- Middle one of three nested drive shafts in a robot's wrist. It links a splined gear hub at the rear to a bevel gear at the front.
- Datum: rear face of the front bearing, 16005 (25 × 47 × 8); forward is positive.
  - bevel gear, 25 mm bore with a 5 mm key, and its shims: 8 to 27.5
  - two lip seals for a 28 mm shaft: −9 to −1
  - surrounding tube, 30 mm bore: −519 to −26
  - lip seal for a 25 mm shaft: −527 to −520
  - hub spline, 28 teeth, module 0.8: −552 to −535
- A 15 mm shaft runs inside and must be steadied and sealed at the front end, by a bush 15 × 21 × 15 and a seal 15 × 21 × 3.
- Inserted from the front.
- 13.3 N m peak, 2,600 rpm, in oil.
- Quantity: 400 a year.

Since the tube enters from the front, everything behind its body has to be smaller: 28 mm body, 24.9 mm seal track, 24 mm spline. In front, a 25 mm seat takes bearing and bevel gear against one shoulder, with a circlip groove after them.

A 28 mm body leaves 1 mm to the tube round it, and a 17 mm bore leaves 1 mm to the shaft inside. Over 550 mm between supports it would whirl at about 13,000 rpm, five times its speed. The nose is bored to 21 mm, 18 mm deep, for bush and seal.

Drawn 42CrMo4, turned, splined, induction-hardened and ground, suits seats and seal tracks alike. At the 20 mm spline neck the shear stress is 13,300 × 10 / 7,500 = 18 MPa.

The thin place is under the keyway: 3 mm deep, it leaves 1 mm of wall. The torque is low, but hardening must be kept away from there.

The model, in CadQuery:

```python
"""A5 tube, about the z axis, with forward toward +z. The brief's datum, the rear face of the front bearing, lies at z = 389."""

import math
import cadquery as cq

FOREARM_L = 620
PRESS = 0.01  # the ground 25 mm seat is one and a half times this over the bore of its bearing and gear (m6)
LEAD = 0.5  # lead-in chamfer
KEY_W, KEY_L, KEY_DEPTH = 5, 16, 3  # DIN 6885 A
KEYWAY_W = KEY_W - 0.02  # P9, in the shafts
CIRCLIPS = {17: (1, 16.2, 3.8, 2.3, 3.3), 25: (1.2, 23.9, 4.4, 3, 4.2), 40: (1.75, 42.5, 5.8, 3.9, 7)}  # DIN 471, and DIN 472 for 40: thickness, groove, lug, width, gap
CLIP_PLAY = 0.1
LAND = 0.1


def polar(r, angle):
    return r * math.cos(math.radians(angle)), r * math.sin(math.radians(angle))


BULKHEAD_X = -110
LEFT_APEX = -184
WHEEL_SEAL = (25, 47, 7)
NECK_SEAL = (28, 35, 4)
NOSE_SEAL = (15, 21, 3)
SPLINE_MODULE, SPLINE_PLAY, HOB_RUN_OUT = 0.8, 0.04, 10  # the three drives slide together on splines, which take up the stack's length
BEVEL_BACK = 40
TUBE_SHIM = 0.5
NECK_BEARING_Z = BEVEL_BACK - 1
BEARINGS = {"6201": (12, 32, 10), "6203": (17, 40, 12), "16005": (25, 47, 8), "6008": (40, 68, 15), "6808": (40, 52, 7), "6812": (60, 78, 10)}
A5_TUBE_D = 25
A5_TUBE_BORE = 17
HUB_GRIP = 20
A5_SPLINE_TEETH, A5_SPLINE_Z0, A5_SPLINE_Z1 = 28, -162, -149
STEADY, TUBE_NOSE = (15, 21, 15), 18  # a bush in the A5 tube's nose keeps the A6 shaft's whirling speed half again over its top speed
A4_TUBE_X = BULKHEAD_X - HUB_GRIP
A5_TUBE_END = FOREARM_L + LEFT_APEX - HUB_GRIP + TUBE_NOSE


def turned(profile):
    """Revolves the corners (radius, z) about the z axis."""
    return cq.Workplane("XZ").polyline(profile).close().revolve(360, (0, 0, 0), (0, 1, 0))


def steps(*rows, inside=False):
    """The corners of a shaft or bore with steps (diameter, from, to), chamfered at both ends."""
    points = [(d / 2, z) for d, z0, z1 in rows for z in (z0, z1)]
    (r0, z0), (r1, z1), c = points[0], points[-1], LEAD if inside else -LEAD
    return [(r0 + c, z0), (r0, z0 + LEAD), *points[1:-1], (r1, z1 - LEAD), (r1 + c, z1)]


PRESSURE = math.radians(20)


def involute(r, pitch_r):
    """How far an involute has turned at radius r, from where it crosses the pitch circle, in radians."""
    a = math.acos(min(1, pitch_r * math.cos(PRESSURE) / r))
    return math.tan(a) - a - math.tan(PRESSURE) + PRESSURE


def spline_tip(teeth):
    return round(SPLINE_MODULE * (teeth + 2), 1)


def spline_neck(teeth):
    """The diameter that the hob runs out over."""
    return math.floor(SPLINE_MODULE * (teeth - 2.5))


def spline_gaps(teeth, z0, z1):
    """The gaps between the teeth of a shaft's spline, open beyond the tips."""
    pitch_r = SPLINE_MODULE * teeth / 2
    root, tip = pitch_r - 1.25 * SPLINE_MODULE, pitch_r + SPLINE_MODULE
    foot = pitch_r * math.cos(PRESSURE)

    def flank(k, side, r):
        return polar(r, 360 * k / teeth + side * math.degrees((math.pi * SPLINE_MODULE / 2 - SPLINE_PLAY) / 2 / pitch_r - involute(r, pitch_r)))

    def beyond(point):
        return 1.1 * point[0], 1.1 * point[1]

    gap = (
        cq.Workplane("XY", origin=(0, 0, z0))
        .moveTo(*flank(0, 1, root))
        .lineTo(*flank(0, 1, foot))
        .threePointArc(flank(0, 1, pitch_r), flank(0, 1, tip))
        .lineTo(*beyond(flank(0, 1, tip)))
        .lineTo(*beyond(flank(1, -1, tip)))
        .lineTo(*flank(1, -1, tip))
        .threePointArc(flank(1, -1, pitch_r), flank(1, -1, foot))
        .lineTo(*flank(1, -1, root))
        .threePointArc(polar(root, 180 / teeth), flank(0, 1, root))
        .close()
        .extrude(z1 - z0)
        .val()
    )
    return cq.Workplane("XY").polarArray(0, 0, 360, teeth).eachpoint(lambda place: gap.moved(place))


BEVEL_FRONT = BEVEL_BACK - HUB_GRIP
A5_BEVEL_X = FOREARM_L + LEFT_APEX - BEVEL_FRONT
A5_SHOULDER_X = FOREARM_L + LEFT_APEX - NECK_BEARING_Z - BEARINGS["16005"][2]
A5_LAND = NECK_SEAL[0]

outside = steps(
    (spline_tip(A5_SPLINE_TEETH), A5_SPLINE_Z0, A5_SPLINE_Z1),
    (spline_neck(A5_SPLINE_TEETH), A5_SPLINE_Z1, A5_SPLINE_Z1 + 4),
    (WHEEL_SEAL[0] - LAND, A5_SPLINE_Z1 + HOB_RUN_OUT, A4_TUBE_X + 4),
    (A5_LAND, A4_TUBE_X + 10, A5_BEVEL_X - 45),
    (A5_LAND - LAND, A5_BEVEL_X - 45, A5_SHOULDER_X),
    (A5_TUBE_D + 1.5 * PRESS, A5_SHOULDER_X, A5_TUBE_END),
)
seat_z = A5_TUBE_END - STEADY[2] - NOSE_SEAL[2]
bore = steps((A5_TUBE_BORE, A5_SPLINE_Z0, seat_z), (STEADY[1], seat_z, A5_TUBE_END), inside=True)

keyway = (
    cq.Workplane("YZ", origin=(A5_TUBE_D / 2 - KEY_DEPTH, 0, A5_BEVEL_X - 9.5))
    .slot2D(KEY_L, KEYWAY_W, 90)
    .extrude(KEY_W)
)

clip_w, clip_floor = CIRCLIPS[A5_TUBE_D][:2]
clip_groove = (
    cq.Workplane("XY", origin=(0, 0, A5_BEVEL_X + TUBE_SHIM))
    .circle((A5_TUBE_D + 1) / 2)
    .circle(clip_floor / 2)
    .extrude(clip_w + CLIP_PLAY)
)

shaft = (
    turned([*outside, *bore[::-1]])
    .cut(keyway)
    .cut(clip_groove)
    .cut(spline_gaps(A5_SPLINE_TEETH, A5_SPLINE_Z0, A5_SPLINE_Z1))
)

result = shaft
```
